We need a stop that catches an indoor robot when it is pushed over backward. Two hang side by side under its base plate, so 600 a year. The plate is 5 mm steel, its underside 100 mm above the floor. Each place has a 6.6 mm hole, countersunk at 90° from above to 13.4 mm; a battery slides over the plate, so nothing may stand above it. In normal driving the stop must pass over a 10 mm sill. When the robot tips, one stop may take its whole weight, 640 N, and scrape along the floor with 320 N sideways. Floors are dry and finished, and must not be gouged.

The height is settled first: 100 mm less 11 mm leaves an 89 mm foot, cap included, which clears the sill by 1 mm. More clearance would let the robot tip further before it is caught.

A 20 mm round of 6061-T6 turns from bar in two set-ups. Scraping bends it with 320 N × 89 mm = 28.5 N m at the plate. With the 6 mm thread taken out the section modulus is 779 mm³, so the stress is 37 MPa.

The same moment tries to open the joint: over the 9.5 mm radius of the top face it asks about 3 kN of the screw. The M6 thread is therefore 17 mm deep, and a 20 mm countersunk screw reaches 15 mm into it.

A metal end, even with a 3 mm chamfer, does not save the floor. The rear castors touch the floor 69 to 99 mm ahead of the stop, so the robot leans back 6° to 9° when it lands, and the chamfer's lower edge, hard anodised metal, would take the 640 N almost at a point and gouge the floor. So the aluminium ends at 85 mm, its last 10 mm turned down to a 12 mm spigot, and a nylon cap is pressed on. The cap is a piece of its own, turned from rod: 20 mm across and 14 mm long, with a bore 10 mm deep and a face domed to a 50 mm radius. The bore is 11.8 mm wide, as damp air widens it by about 0.1 mm and would free a closer fit. The dome carries the foot up to 11° of lean, and the height stays 89 mm. At the spigot's root the scrape's 320 N × 14 mm and the 640 N, up to 8 mm off the middle, make at most 9.6 N m, or 57 MPa. The top edge has a 0.5 mm chamfer, so the face seats flat, and the spigot's end has the same, to lead the cap on. Black anodising finishes it.

CAD program (FreeCAD, mm):

```python
"""Anti-tip foot. Its top face, against the plate's underside, is at z = 0; the floor is at z = -100."""

import FreeCAD as App
import Part
from FreeCAD import Vector

BASE_Z = 100
PITCH = {3: 0.5, 4: 0.7, 5: 0.8, 6: 1, 8: 1.25, 10: 1.5}
TIP_D = 20
TIP_GAP = 11
TIP_CAP_L = 14  # a domed nylon cap, pressed on the spigot, meets the floor
TIP_SPIGOT_D = 12
TIP_SPIGOT_L = 10
TIP_TAP = 17
TIP_SCREW = 6
DOWN = Vector(0, 0, -1)


def tapped(size, depth):
    """A blind thread with its drilled run-out, down from z = 0."""
    hole = Part.makeCylinder(size / 2, depth, Vector(0, 0, 0), DOWN)
    drill = Part.makeCylinder((size - PITCH[size]) / 2, depth + 3 * PITCH[size], Vector(0, 0, 0), DOWN)
    return hole.fuse(drill).removeSplitter()


LEAD_IN = 0.5

thread = tapped(TIP_SCREW, TIP_TAP)
shoulder_z = TIP_GAP + TIP_CAP_L - BASE_Z
foot = Part.makeCylinder(TIP_D / 2, -shoulder_z, Vector(0, 0, 0), DOWN)
spigot = Part.makeCylinder(TIP_SPIGOT_D / 2, TIP_SPIGOT_L, Vector(0, 0, shoulder_z), DOWN)
foot = foot.fuse(spigot).removeSplitter()
end_edges = [
    e for e in foot.Edges
    if abs(e.CenterOfMass.z) < 1e-4 or abs(e.CenterOfMass.z - (shoulder_z - TIP_SPIGOT_L)) < 1e-4
]
foot = foot.makeChamfer(LEAD_IN, end_edges)
foot = foot.cut(thread)

result = foot
Part.show(result)
```
